Design the pinion on the motor that swings a robot arm. Take the end of the motor's shaft as datum.

The shaft is Ø22 and 55 mm long, with a 6 mm parallel key and an M6 thread in its end. The driven gear has 71 teeth of module 2 and a 20 degree pressure angle, with its axis 92 mm away. Its 20 mm wide teeth lie from 6 to 26 mm behind the datum. They are already thinned by 0.04 mm, and the pair should have 0.08 mm of backlash.

The motor must come out with the pinion on it, through a 50 mm hole. It runs at 3,000 rpm in grease and reverses constantly; its brake can load the shaft with 15 N·m. We can't grind teeth after hardening. 800 a year.

Centres of 92 mm at module 2 need 92 teeth in all, so the pinion has 21. Its tips are 46 mm across and pass the 50 mm hole with 2 mm to spare all round.

The tooth force is 15 / 0.021 = 714 N. On 20 mm of face, with a form factor of 0.33, the root stress is 714 / (20 × 2 × 0.33) = 54 MPa. That is low enough for 42CrMo4 bar tempered to 30 HRC before cutting. The teeth are hobbed last, true to the finished bore, so no heat treatment distorts them.

The teeth start at the shaft's end and are 27 mm wide, which covers the gear's face on both sides. Over the keyway's corners 4.6 mm of steel remains below the tooth roots. A Ø34 hub carries on to 41 mm and takes an M5 set screw. The flanks are thinned by 0.04 mm, the pinion's half of the backlash.

The part in build123d (millimetres):

```python
"""J1 pinion."""

import math
from collections import namedtuple
from build123d import *

Screws = namedtuple("Screws", "d length grip points")
Motor = namedtuple("Motor", "frame corner flange pilot spigot shaft reach key stator brake length screws sockets")
Spur = namedtuple("Spur", "module teeth width thinned")
Seat = namedtuple("Seat", "face steps")
Holes = namedtuple("Holes", "face points d depth kind sink fine", defaults=("plain", None, None))
Groove = namedtuple("Groove", "face d width depth")
Notch = namedtuple("Notch", "face d long")
Slot = namedtuple("Slot", "face outline depth")


def polar(radius, degrees):
    return radius * math.cos(math.radians(degrees)), radius * math.sin(math.radians(degrees))


def circle_of(count, d, start=0.0):
    return [polar(d / 2, start + 360 * k / count) for k in range(count)]


LEAD_IN = 0.5
PITCH = {3: 0.5, 4: 0.7, 5: 0.8, 6: 1, 8: 1.25, 10: 1.5, 12: 1.75, 14: 2}
M130 = Motor(130, 165, 12, 110, 5, 22, 55, 6, 100, 142, 185, Screws(8, 25, 12, circle_of(4, 145, 45)), ((80, 28, 118), (65, 28, 158)))
J1_BACKLASH = 0.08
J1_PINION = Spur(2, 21, 27, J1_BACKLASH / 2)


def tip_d(gear):
    return gear.module * (gear.teeth + 2)


def top(z, x=0, y=0):
    return Plane((x, y, z), (1, 0, 0), (0, 0, 1))


def far(y, x=0, z=0):
    return Plane((x, y, z), (1, 0, 0), (0, 1, 0))


def moved(plane, x=0, y=0, z=0, turn=0, flip=False):
    return Plane(plane.location * Pos(x, y, z) * Rot(0, 0, turn) * Rot(180 * flip, 0, 0))


def hull(circles, inset=0.0):
    """The outline round circles (x, y, r) that follow one another counter-clockwise."""
    rounds = [(Vector(x, y), r - inset) for x, y, r in circles]
    pairs = list(zip(rounds, rounds[1:] + rounds[:1]))
    ways = [math.degrees(math.atan2((b - a).Y, (b - a).X) - math.acos((r - s) / (b - a).length)) for (a, r), (b, s) in pairs]
    edges = []
    for k, ((a, r), (b, s)) in enumerate(pairs):
        sweep = (ways[k] - ways[k - 1]) % 360
        edges.append(Edge.make_three_point_arc(*(a + Vector(polar(r, ways[k - 1] + sweep * f)) for f in (0, 0.5, 1))))
        edges.append(Edge.make_line(a + Vector(polar(r, ways[k])), b + Vector(polar(s, ways[k]))))
    return Wire(edges)


def tiers(plane, circles, rows):
    """A solid on an outline that is set in at each height: rows of (height, inset)."""
    return Solid.make_loft([plane.offset(z) * hull(circles, inset) for z, inset in rows], ruled=True)


def prism(plane, circles, high):
    return Solid.extrude(plane * Face(hull(circles)), plane.z_dir * high)


def chamfered(profile):
    """A turned profile of (diameter, z) or (diameter, z, chamfer) with its chamfers drawn out."""
    points = []
    for k, (d, z, *c) in enumerate(profile):
        for other in (profile[k - 1], profile[(k + 1) % len(profile)]) if c else ():
            share = c[0] / math.hypot((other[0] - d) / 2, other[1] - z)
            points.append((d + (other[0] - d) * share, z + (other[1] - z) * share))
        points += [] if c else [(d, z)]
    return points


def spun(profile, plane=Plane.XY):
    outline = Wire.make_polygon([plane.from_local_coords((d / 2, 0, z)) for d, z in chamfered(profile)])
    return Solid.revolve(Face(outline), 360, Axis(plane.origin, plane.z_dir))


def half_section(profile):
    """The sketch of a turned piece, for revolving about z."""
    return Face(Wire.make_polygon([(d / 2, 0, z) for d, z in chamfered(profile)]))


def pitch_of(holes):
    return holes.fine or PITCH.get(holes.d)


def drilled_depth(holes):
    return holes.depth + 2 * pitch_of(holes) if holes.kind == "tapped" else holes.depth


def cutters(cuts):
    """What a piece's seats, grooves, notches, slots and holes take away."""
    solids = []
    for cut in cuts.values():
        if isinstance(cut, Groove):
            inner, outer = cut.d - cut.width, cut.d + cut.width
            solids.append(spun([(inner, 0), (inner, -cut.depth), (outer, -cut.depth), (outer, 0)], cut.face))
        elif isinstance(cut, Notch):
            solids.append(prism(cut.face.offset(-cut.long), [(0, 0, cut.d / 2), (cut.d, 0, cut.d / 2)], cut.long))
        elif isinstance(cut, Slot):
            solids.append(prism(cut.face, cut.outline, -cut.depth).fuse(tiers(cut.face, cut.outline, [(-2 * LEAD_IN, LEAD_IN), (0, -LEAD_IN)])))
        elif isinstance(cut, Seat):
            profile, z = [(0, 0)], 0
            for d, depth in cut.steps:
                profile += [(d + 2 * LEAD_IN, z), (d, z - LEAD_IN), (d, -depth)]
                z = -depth
            solids.append(spun([*profile, (0, z)], cut.face))
        else:
            profile = [(0, cut.sink[1]), cut.sink, (cut.sink[0], 0)] if cut.sink else [(0, 0)]
            profile += [(cut.d, 0), (cut.d, -cut.depth)]
            if cut.kind == "tapped":
                profile += [(cut.d - pitch_of(cut), -cut.depth), (cut.d - pitch_of(cut), -drilled_depth(cut))]
            solids += [spun([*profile, (0, profile[-1][1] - 0.3 * cut.d * (cut.kind == "pointed"))], moved(cut.face, x, y)) for x, y in cut.points]
    return solids


def tooth_flank(gear, dedendum=1.25):
    """(radius, half angle of the tooth) from root to tip of a 20 degree involute."""
    module, teeth, _, thinned = gear
    pitch = module * teeth / 2
    base, root, tip = pitch * math.cos(math.radians(20)), pitch - dedendum * module, pitch + module
    involute = lambda r: math.tan(math.acos(min(base / r, 1))) - math.acos(min(base / r, 1))
    half = lambda r: math.degrees((math.pi / 2 - thinned / module) / teeth + involute(pitch) - involute(r))
    start = max(base, root)
    return [(r, half(r)) for r in [root] * (root < base) + [start + (tip - start) * k / 4 for k in range(5)]]


def gear_sketch(gear):
    flank, step, edges = tooth_flank(gear), 360 / gear.teeth, []
    for k in range(gear.teeth):
        up, down = ([Vector(polar(r, k * step + side * a)) for r, a in flank] for side in (-1, 1))
        edges += [Edge.make_spline(up[-5:]), Edge.make_three_point_arc(up[-1], polar(flank[-1][0], k * step), down[-1]), Edge.make_spline(down[-5:])]
        edges += [Edge.make_line(*side[:2]) for side in (up, down) if len(flank) > 5]
        edges.append(Edge.make_line(down[0], polar(flank[0][0], (k + 1) * step - flank[0][1])))
    return Face(Wire(edges))


def key_top(shaft, key):
    """From the axis to the back of a DIN 6885 key."""
    return shaft / 2 + 0.4 * key


def keyway(shaft, key, z0, z1):
    return Solid.make_box(key_top(shaft, key) + 0.2, key, z1 - z0, top(z0, 0, -key / 2))


def set_screw_hole(hub, bore, z, d):
    return {"set screw": Holes(far(hub / 2, 0, z), [(0, 0)], d, (hub - bore) / 2 + 3 * PITCH[d], "tapped")}


def pinion_profile(gear, motor, hub, length):
    return [(motor.shaft, 0, LEAD_IN), (tip_d(gear), 0, gear.module / 2), (tip_d(gear), gear.width, gear.module / 2), (hub, gear.width),
            (hub, length, LEAD_IN), (motor.shaft, length, LEAD_IN)]


J1_PINION_PROFILE, J1_PINION_CUTS = pinion_profile(J1_PINION, M130, 34, 41), set_screw_hole(34, M130.shaft, 34, 5)
gear = J1_PINION
profile = J1_PINION_PROFILE
cuts = J1_PINION_CUTS
motor = M130

with BuildPart() as piece:
    revolve(half_section([(d + 0.02 * (d == tip_d(gear)), *rest) for d, *rest in profile]))
    extrude(gear_sketch(gear), max(p[1] for p in profile), dir=(0, 0, 1), mode=Mode.INTERSECT)
    if motor:
        add(keyway(motor.shaft, motor.key, 0, motor.reach), mode=Mode.SUBTRACT)
    add(cutters(cuts), mode=Mode.SUBTRACT)

result = piece.part
```
